- Centres a small camera between two upright plates in an aircraft's nose, and limits its tilt to between level and 45 degrees up.
- Datum: the tilt axis; x forward, z up.
- Camera: 19 wide and 19 high, its flat back 9 behind the axis. The back's edges are chamfered 0.6, so the lower one swings at 12.7 from the axis and clears the deck by 0.1. M2 threads in its sides lie on the axis.
- Plates: inner faces at y ±16.7, each 2 thick, with a 2.2 hole on the axis and a 3 mm hole at x -6, z 0.
- M2 screws from outside are pivot and clamp; tightening them must hold the camera by friction.
- Deck 12.8 below the axis, roof 12.2 above.
- The camera weighs 8 g and is reset by hand in the field.
- 500 a year.

Each side has a gap of 16.7 - 9.5 = 7.2 between camera and plate. A solid cheek of that thickness fills it, so the screw clamps plate, cheek and camera in one stack and doesn't bend the plate.

A 2.7 peg on each cheek enters the plate's rear hole. The cheek then stays still while the camera turns.

One bar behind the camera gives both stops. Its front face is 9 behind the axis, where the level camera's back lies flat on it. Its upper edge is 9 x tan 22.5° = 3.7 below the axis. That edge lies on the plane of the camera's back at 0 and at 45 degrees, and is clear of it in between.

The bar is 3 thick and joins the cheeks, so there is one piece to handle and the two sides stay in line. Pegs on both outer faces and the open middle suit powder printing in PA12.

The model, in build123d:

```python
"""Camera cradle. Two cheeks on the tilt axis, pegged into the side plates, and a bar on which the camera's back stops, level and at full tilt."""

import math
from build123d import *

M2_HOLE = 2.2
SIDE_T, SIDE_Y = 2, 17.7
MOST_TILT = 45
CAMERA_W = 19
CAMERA_BACK = -9
CHEEK_T = SIDE_Y - SIDE_T / 2 - CAMERA_W / 2
CHEEK_HALF = 4.5
PEG_D = 2.7
PEG_AT = -6
STOP_BAR = (3, -9, CAMERA_BACK * math.tan(math.radians(MOST_TILT / 2)))  # thickness, bottom and top, from the tilt axis


def outline(corners):
    """A face through corners (x, y, radius)."""
    with BuildSketch() as face:
        Polygon(*[c[:2] for c in corners], align=None)
        for radius in sorted({c[2] for c in corners} - {0}):
            spots = [c[:2] for c in corners if c[2] == radius]
            fillet([v for v in face.vertices() if any(math.dist((v.X, v.Y), s) < 1e-4 for s in spots)], radius)
    return face.sketch


back = CAMERA_BACK - STOP_BAR[0]
with BuildPart() as cradle:
    with BuildSketch(Plane.XZ.offset(CAMERA_W / 2)):
        add(outline([(CHEEK_HALF, -CHEEK_HALF, 3), (CHEEK_HALF, CHEEK_HALF, 3), (PEG_AT - 2, CHEEK_HALF, 3), (back, STOP_BAR[2], 2), (back, STOP_BAR[1], 0), (PEG_AT, STOP_BAR[1], 3)]))
        Circle(M2_HOLE / 2 + 0.1, mode=Mode.SUBTRACT)
    extrude(amount=CHEEK_T)
    with BuildSketch(Plane.XZ.offset(CAMERA_W / 2 + CHEEK_T)):
        with Locations((PEG_AT, 0)):
            Circle(PEG_D / 2)
    extrude(amount=SIDE_T - 0.2)
    chamfer(cradle.faces().sort_by(Axis.Y)[0].edges(), 0.4)
    mirror(about=Plane.XZ)
    with Locations((back, 0, STOP_BAR[1])):
        Box(STOP_BAR[0], CAMERA_W, STOP_BAR[2] - STOP_BAR[1], align=(Align.MIN, Align.CENTER, Align.MIN))

result = cradle.part
```
